Cover for a camera drone's electronics; 200 a year. Datum: frame centre on the top plate, nose −y, left +x, mm.
- Beneath it: autopilot 81.5 × 50 at (0, −36), top 42 up; two radios 26 × 46 at (±78, −45), leads to 33 up. They give off a few watts.
- Fixing: M3 screws, which enter the cover's outside at (±102.0, −74.3) and (0, 61.3), 15 up. The brackets' faces lie 1.7 beneath that outside and lean inward 41° from the vertical; the side ones face 10° aft of sideways, the rear one aft.
- A 3 mm lead enters at (−102, −111), 13 up, in a grommet for an 8 mm hole. The canopy must come off with this lead still plugged in.
- The camera swings near the nose: within 35 of the centreline, nothing ahead of y = −140. Farther out on the left its arm swings up: nothing ahead of a line from (44, −140) to (70, −151).
- A button behind y = 78 stays uncovered.
- Sun and light knocks; low mass.

A large, thin shell in 200 pieces a year suits vacuum forming, which needs only one tool. ASA keeps its colour and toughness in sunlight. The wall is 1.6 mm, and flat facets with folds between them stiffen it without ribs.

Every side face leans, the steepest by 6°, so the shell lifts off its tool. The sides and tail take the brackets' 41°, which lets the screws pull flat on flat. The top stands 51 mm above the plate and leaves 7 mm over the autopilot. The rim is 5 mm above the plate. A notch in the nose clears the camera and its arm, and the tail ends at y = 69, ahead of the button.

Three slots in each side, 4 mm wide and 36 to 44 mm long, let warm air out. The lead's 8 mm hole has a 4 mm slot down to the rim: with the grommet pulled out, the canopy lifts off over the lead. Holes, slots and rim are cut after forming.

The model, in FreeCAD:

```python
"""Canopy. The top plate's upper face lies at z = 160; x and y start at the frame's centre."""

import math
import FreeCAD as App
import Part
from FreeCAD import Vector

M3_CLEAR = 3.4
BUSH_D = 8
CANOPY_RIM, CANOPY_TOP, CANOPY_WALL = 165, 211, 1.6
NOTCH_IN, NOTCH_OUT, SHOULDER, TAIL_OUT, TAIL_IN = (22, -99), (56, -114), (74.5, -99), (55.5, 10), (20, 2)
NOSE_LEAN, NOTCH_LEAN, CORNER_LEAN, SIDE_LEAN, TAIL_LEAN, FRONT_SKIRT_LEAN, REAR_SKIRT_LEAN = 39, 31, 42, 41, 60, 6, 20
FRONT_SKIRT, REAR_SKIRT, TAIL_Y, TAIL_LAND = ((97, -131), (111.5, -84)), ((95, 17), (78, 60)), 70, 0.8
GILLS, GILL_W, GILL_SLANT = [(36, 36), (52, 41), (68, 44)], 4, 36  # lower end along the side from its rear corner, length
GILL_FOOT, CANOPY_SCREW_ALONG, CANOPY_SCREW_Z = 55, 91, 175
CANOPY_BUSH = (28, 8)  # on the right front skirt: from its rear corner, and up
LEAD_SLOT = GILL_W  # from that hole down to the rim: the canopy goes on and off over the receiver's lead


def pos(x, y, z=0):
    return App.Placement(Vector(x, y, z), App.Rotation())


def facet(a, b, z, lean):
    """The plane through the level edge a to b whose outside lies to the right of it; x runs along the edge, y up the slope."""
    along = Vector(b[0] - a[0], b[1] - a[1], 0)
    along.normalize()
    out = Vector(along.y, -along.x, 0) * math.cos(math.radians(lean)) + Vector(0, 0, math.sin(math.radians(lean)))
    return App.Placement(Vector(a[0], a[1], z), App.Rotation(along, out.cross(along), out, "ZXY"))


def facet_pair(a, b, z, lean):
    return [facet(a, b, z, lean), facet((-b[0], b[1]), (-a[0], a[1]), z, lean)]


def side_facet(side):
    """The canopy's long facet, from its rear top corner."""
    plane = facet_pair(SHOULDER, TAIL_OUT, CANOPY_TOP, SIDE_LEAN)[side < 0]
    return App.Placement(Vector(side * TAIL_OUT[0], TAIL_OUT[1], CANOPY_TOP), plane.Rotation)


def tail_facet():
    return facet((0, TAIL_Y), (-1, TAIL_Y), CANOPY_RIM, SIDE_LEAN)


def canopy_screws():
    """A frame on the canopy's outside at each of its screws."""
    slope = 1 / math.cos(math.radians(SIDE_LEAN))
    return [*(side_facet(side) * pos(-side * CANOPY_SCREW_ALONG, (CANOPY_SCREW_Z - CANOPY_TOP) * slope) for side in (1, -1)),
            tail_facet() * pos(0, (CANOPY_SCREW_Z - CANOPY_RIM) * slope)]


def canopy_bush():
    """A frame on the right front skirt where the satellite receiver's lead enters."""
    return facet_pair(*FRONT_SKIRT, CANOPY_RIM, FRONT_SKIRT_LEAN)[1] * pos(*CANOPY_BUSH)


def outside(plane, inset):
    """A block that fills the space outside a plane, the plane moved in by inset."""
    size = 2000
    block = Part.makeBox(size, size, size, Vector(-size / 2, -size / 2, -inset))
    return block.transformed(plane.toMatrix())


def canopy_body(inset=0.0, rim=CANOPY_RIM):
    """The faceted solid, inset from the canopy's outside."""
    nose = [facet((-NOTCH_IN[0], NOTCH_IN[1]), NOTCH_IN, CANOPY_TOP, NOSE_LEAN), *facet_pair(NOTCH_IN, NOTCH_OUT, CANOPY_TOP, NOTCH_LEAN)]
    tail = [facet(TAIL_IN, (-TAIL_IN[0], TAIL_IN[1]), CANOPY_TOP, TAIL_LEAN), *facet_pair(TAIL_OUT, TAIL_IN, CANOPY_TOP, TAIL_LEAN)]
    sides = [pos(0, 0, CANOPY_TOP), tail_facet(), *facet_pair(NOTCH_OUT, SHOULDER, CANOPY_TOP, CORNER_LEAN), side_facet(1), side_facet(-1),
             *facet_pair(*FRONT_SKIRT, CANOPY_RIM, FRONT_SKIRT_LEAN), *facet_pair(*REAR_SKIRT, CANOPY_RIM, REAR_SKIRT_LEAN)]
    notches = []
    for planes in (nose, tail):
        notch = Part.makeBox(500, 500, CANOPY_TOP, Vector(-250, -250, rim - 1))
        for plane in planes:
            notch = notch.common(outside(plane, inset))
        notches.append(notch)
    body = Part.makeBox(400, 400, CANOPY_TOP, Vector(-200, -200, rim))
    for plane in sides:
        body = body.cut(outside(plane, inset))
    for notch in notches:
        body = body.cut(notch)
    return body


def gill_frames(side):
    turn = App.Placement(Vector(0, 0, 0), App.Rotation(Vector(0, 0, 1), side * GILL_SLANT))
    return [side_facet(side) * pos(-side * along, -GILL_FOOT) * turn * pos(0, length / 2) for along, length in GILLS]


def gill(length):
    """A slot's cutter, long in y and centred on the origin."""
    r, y, z = GILL_W / 2, (length - GILL_W) / 2, -2 * CANOPY_WALL
    outline = Part.Wire([
        Part.LineSegment(Vector(r, -y, z), Vector(r, y, z)).toShape(),
        Part.Arc(Vector(r, y, z), Vector(0, y + r, z), Vector(-r, y, z)).toShape(),
        Part.LineSegment(Vector(-r, y, z), Vector(-r, -y, z)).toShape(),
        Part.Arc(Vector(-r, -y, z), Vector(0, -y - r, z), Vector(r, -y, z)).toShape(),
    ])
    return Part.Face(outline).extrude(Vector(0, 0, 4 * CANOPY_WALL))


def centred_cylinder(radius, height):
    return Part.makeCylinder(radius, height, Vector(0, 0, -height / 2))


canopy = canopy_body().cut(canopy_body(CANOPY_WALL, CANOPY_RIM - 1))
canopy = canopy.cut(Part.makeBox(400, 400, 400, Vector(-200, TAIL_Y - TAIL_LAND, 0)))  # takes the feather edge off the tail
for side in (1, -1):
    for frame, (_, length) in zip(gill_frames(side), GILLS):
        canopy = canopy.cut(gill(length).transformed(frame.toMatrix()))
for frame in canopy_screws():
    canopy = canopy.cut(centred_cylinder(M3_CLEAR / 2, 4 * CANOPY_WALL).transformed(frame.toMatrix()))
bush = centred_cylinder(BUSH_D / 2, 3 * CANOPY_WALL)
lead = Part.makeBox(LEAD_SLOT, 2 * CANOPY_BUSH[1], 3 * CANOPY_WALL, Vector(-LEAD_SLOT / 2, -2 * CANOPY_BUSH[1], -1.5 * CANOPY_WALL))
for tool in (bush, lead):
    canopy = canopy.cut(tool.transformed(canopy_bush().toMatrix()))

result = canopy.removeSplitter()
Part.show(result)
```
